This piece carries the take-up reel beside a tape machine; 200 a year. Datum: the reel's axis, x toward the machine, z up, in mm.

It bolts to the back of a rail: M5 at x 326 and 352, z -1 and 34; 4 mm dowels at (326, 16) and (384, 33). A foot takes M5 at (360, -32) and (374, -32). The reel's bearing housing has a 34 pilot and three M4 on radius 25; its motor bracket takes M5 at x 55 and 72, z ±22. A mast hangs on M8 at (271, 170) and (333, 170). Two swinging arms pivot on M6 at (180, 10) and (367, 168), through 28° and 19°, and need end stops. A shaft passes at (375, 10.5).

Smaller things share the plate. The belt's motor bracket takes M4 at x 291 and 325, z -33.5 and 54.5, and the belt's guard M3 at (349, 42.5) and (383, 42.5). A pinch lever turns on an M4 screw from behind at (346, 57.7), with a 4 mm stop pin at (339.7, 48.7) and an M3 spring post at (341, 84). The film roll's retainer needs M4 clearance at x 274, 302 and 330, z 140.5, an 11 mm hole for its stay at (302, 176), and M4 for its springs at (257.5, 169) and (346.5, 169). The lower swinging arm works a microswitch at (203.5, 42), the upper one an M5 proximity switch at (397, 163), set up or down by 1; a toggle switch sits at (195, 64). Cable clips take M3 from behind at (138, -22) and (223, -22), and wires pass at (170, 38). A seal head behind the rail begins at x 394 and, above z 43, at x 408.

A belt pulley begins 11.5 behind the rail. The bench is 175 below. Reel, motor and spindle weigh 40 N; people push reels on with 30 N.

Everything mounts on one plane, so a single flat plate can hold it all in line. The pulley leaves 11.5 mm, and I take 10 mm precision plate of 6061.

Upright, the plate is very stiff: 40 N at 355 mm from the middle of the dowels is 14 N m. They are 60 mm apart, so the nearer one carries about 260 N. The sideways push governs. With about 115 mm of mean depth, 30 N bends the plate by about 0.5 mm at the reel, which is acceptable. So the arm deepens from 84 mm at the reel to 130 mm before it rises to the mast.

The end is a 42 mm radius round the housing, whose pilot is bored through. The rail's screw heads are sunk from behind, clear of the belt. Each swinging arm gets a curved slot 6 mm deep at 30 mm radius, where a pin stops it, so no separate stops are needed. The plate is milled in one piece and anodised black.

The part in CadQuery (millimetres):

```python
"""Left arm, seen from the front: the brief's z is y here.

It is drawn from the machine's middle, with y = 0 on the bench, and moved at the end to the reel's axis.
z = 0 is its back; the face at z = 10 lies on the rail.
"""

import cadquery as cq
from math import cos, degrees, radians, sin

PITCH = {3: 0.5, 4: 0.7, 5: 0.8, 6: 1, 8: 1.25}
CLEAR = {3: 3.4, 4: 4.5, 5: 5.5, 6: 6.6, 8: 9}
COUNTERBORE = {3: 6.5, 4: 8, 5: 10, 6: 11}
SLIP = 0.02
PRESS = 0.02
LEAD_IN = 0.4
DRILL_POINT = 0.3
TAPE_T = 0.3
FILM_T = 0.1
RAIL_TOP = 218
LEDGE = RAIL_TOP - 0.7
AXIS_Z = 185.5  # height above the bench of the index shaft, which passes through the plate
INDEX_X = -233
INDEX_CENTRES = 67
STEPPER_X = INDEX_X - INDEX_CENTRES
STEPPER_FEET = [(x, y) for x in (-17, 17) for y in (-44, 44)]
GUARD_SCREWS = [(INDEX_X + x, AXIS_Z + 32) for x in (-26, 8)]
PINCH_D = 30
LEVER_TAIL = 163
LEVER_LIFT = 25
LEVER_STOP_D = 4
PINCH = (INDEX_X, LEDGE + TAPE_T + FILM_T + PINCH_D / 2)
LEVER_PIVOT, HORN = (-262, PINCH[1]), (-267, 259)
COVER = (-306, 483)
MAST_SCREWS = [(COVER[0] + x, 345) for x in (-31, 31)]
HINGE_Z = 322
KNUCKLE_R = 2.5
SHELF_T = 8
STAY_HOLE = (COVER[0], 351)
SHELF_SCREWS = [(COVER[0] + x, HINGE_Z - KNUCKLE_R - SHELF_T / 2) for x in (-28, 0, 28)]
RETAINER_SPRINGS = [(COVER[0] + x, 344) for x in (-44.5, 44.5)]
FILM_PIVOT = (-241, 343)
FILM_ARM_ANGLE = 19
FILM_ARM_RANGE = (-11, 8)
FILM_END_SWITCH = (-211, 338)  # the film runs at 1.1 to 1.3 N; its end, taped to the core, pulls the arm 7 degrees down, over the switch, with 4.5 N
FILM_SWITCH_SET, FILM_SWITCH_NUT = 1, (8, 2.5)  # it is set up or down by this much, which is 2 degrees
ARM_T, ARM_R, ARM_BOTTOM = 10, 42, 133
TAKE_UP = (-608, 175)
LEFT_ARM_SCREWS = [(x, z) for x in (-282, -256) for z in (174, 209)]
LEFT_DOWELS = [(-282, 191), (-224, 208)]
ARM_FOOT_X = -241
ARM_FOOT_SCREW_Z = 143
HOUSING_HOLES = [(0, 25), (-21.5, -12.5), (21.5, -12.5)]
HOUSING_PILOT = 34
TAKE_UP_FEET = [(x, z) for x in (55, 72) for z in (-22, 22)]
DANCER_PIVOT = (-428, 185)
DANCER_ANGLE = -7
DANCER_RANGE = (-16, 12)
STOP_PIN_R = 30
STOP_SLOT_DEEP = 6
TOGGLE = (-413, 239)
MICROSWITCH = (-404.5, 217)
MICROSWITCH_HOLES = [(11.1, 5.15), (-11.1, -5.15)]
MICROSWITCH_SUNK = 4.3  # the tape sweeps past its screw heads as the reel fills
LEFT_ARM_CLIPS = [(-470, 153), (-385, 153)]
WIRE_HOLE = (-438, 213)


def around(centre, spots):
    return [(centre[0] + x, centre[1] + y) for x, y in spots]


def polar(centre, r, angle):
    return (centre[0] + r * cos(radians(angle)), centre[1] + r * sin(radians(angle)))


INDEX = (INDEX_X, AXIS_Z)
STEPPER = (STEPPER_X, AXIS_Z)
ARM_FOOT_SCREWS = [(ARM_FOOT_X + d, ARM_FOOT_SCREW_Z) for d in (-7, 7)]
LEVER_STOP = polar(polar(LEVER_PIVOT, 7.5, LEVER_TAIL + LEVER_LIFT), 6 + LEVER_STOP_D / 2, LEVER_TAIL + LEVER_LIFT + 90)

# the plate, with its rounded corners (x, y, radius)
corners = [(-215, ARM_BOTTOM, 2), (-215, 222, 6), (-204, 222, 2), (-204, 359, 4), (-357, 359, 4), (-357, 263, 42)]
arm = (
    cq.Workplane("XY")
    .polyline([(TAKE_UP[0], ARM_BOTTOM)] + [(x, y) for x, y, r in corners] + [polar(TAKE_UP, ARM_R, 100)])
    .close()
    .extrude(ARM_T)
)
for x, y, r in corners:
    arm = arm.edges(cq.selectors.NearestToPointSelector((x, y, ARM_T / 2))).fillet(r)
arm = arm.moveTo(*TAKE_UP).circle(ARM_R).extrude(ARM_T)

# the hub's seat, bored with a lead-in
arm = (
    arm.moveTo(*TAKE_UP).circle(HOUSING_PILOT / 2).cutBlind(ARM_T)
    .edges(cq.selectors.NearestToPointSelector((*TAKE_UP, 0))).chamfer(LEAD_IN)
    .pushPoints(around(TAKE_UP, HOUSING_HOLES)).circle(4 / 2).cutBlind(ARM_T)
)

# screws counterbored from the back
for spots, m in ((LEFT_ARM_SCREWS, 5), ([LEVER_PIVOT], 4)):
    arm = (
        arm.pushPoints(spots).circle(CLEAR[m] / 2).cutBlind(ARM_T)
        .pushPoints(spots).circle(COUNTERBORE[m] / 2).cutBlind(m + 0.5)
    )

# through holes
for spots, d in (
    ([INDEX], 18),
    (LEFT_DOWELS, 4 + SLIP),
    ([LEVER_STOP], LEVER_STOP_D - PRESS),
    (MAST_SCREWS, CLEAR[8]),
    (SHELF_SCREWS, CLEAR[4]),
    ([STAY_HOLE], 11),
    ([TOGGLE], 6.2),
    ([DANCER_PIVOT, FILM_PIVOT], 6),
    (ARM_FOOT_SCREWS + around(TAKE_UP, TAKE_UP_FEET), 5),
    (around(STEPPER, STEPPER_FEET) + RETAINER_SPRINGS, 4),
    (around(MICROSWITCH, MICROSWITCH_HOLES) + GUARD_SCREWS + [HORN], 3),
    ([WIRE_HOLE], 6.6),
):
    arm = arm.pushPoints(spots).circle(d / 2).cutBlind(ARM_T)
arm = arm.moveTo(*TOGGLE).circle(18 / 2).cutBlind(ARM_T - 3)

# the film end switch
arm = arm.moveTo(*FILM_END_SWITCH).slot2D(5.2 + 2 * FILM_SWITCH_SET, 5.2, 90).cutBlind(ARM_T)
nut_pocket = (
    cq.Workplane("XY", origin=(*FILM_END_SWITCH, ARM_T - FILM_SWITCH_NUT[1]))
    .rect(FILM_SWITCH_NUT[0] + 0.3, 9.6 + 2 * FILM_SWITCH_SET)
    .extrude(FILM_SWITCH_NUT[1])
    .edges("|Z").fillet(2)
)
arm = arm.cut(nut_pocket)  # keeps its nut from turning

switch_pocket = (
    cq.Workplane("XY", origin=(*MICROSWITCH, ARM_T - MICROSWITCH_SUNK))
    .polyline([(-41, -12), (17, -12), (17, 11), (-41, 11)])
    .close()
    .extrude(MICROSWITCH_SUNK)
    .edges("|Z").fillet(3.5)
)
arm = arm.cut(switch_pocket)  # for the dancer's switch

# blind M3 threads for the clips, from the back
core, depth = (3 - PITCH[3]) / 2, 6.5
drilled = depth + 3 * PITCH[3]
tapped = (
    cq.Workplane("XZ")
    .polyline([(0, 0), (3 / 2, 0), (3 / 2, depth), (core, depth), (core, drilled), (0, drilled + 2 * DRILL_POINT * core)])
    .close()
    .revolve(360, (0, 0, 0), (0, 1, 0))
)
for x, y in LEFT_ARM_CLIPS:
    arm = arm.cut(tapped.translate((x, y, 0)))

for pivot, angle, (low, high) in ((DANCER_PIVOT, DANCER_ANGLE, DANCER_RANGE), (FILM_PIVOT, FILM_ARM_ANGLE, FILM_ARM_RANGE)):
    spare = degrees(0.5 / STOP_PIN_R)
    start, end = angle + low + spare, angle + high - spare
    middle = (start + end) / 2
    inner, outer = STOP_PIN_R - 2, STOP_PIN_R + 2
    slot = (  # the stop pin's slot
        cq.Workplane("XY", origin=(0, 0, ARM_T - STOP_SLOT_DEEP))
        .moveTo(*polar(pivot, inner, start))
        .threePointArc(polar(pivot, inner, middle), polar(pivot, inner, end))
        .threePointArc(polar(polar(pivot, STOP_PIN_R, end), 2, end + 90), polar(pivot, outer, end))
        .threePointArc(polar(pivot, outer, middle), polar(pivot, outer, start))
        .threePointArc(polar(polar(pivot, STOP_PIN_R, start), 2, start - 90), polar(pivot, inner, start))
        .close()
        .extrude(STOP_SLOT_DEEP)
    )
    arm = arm.cut(slot)

result = arm.translate((-TAKE_UP[0], -TAKE_UP[1], 0))
```
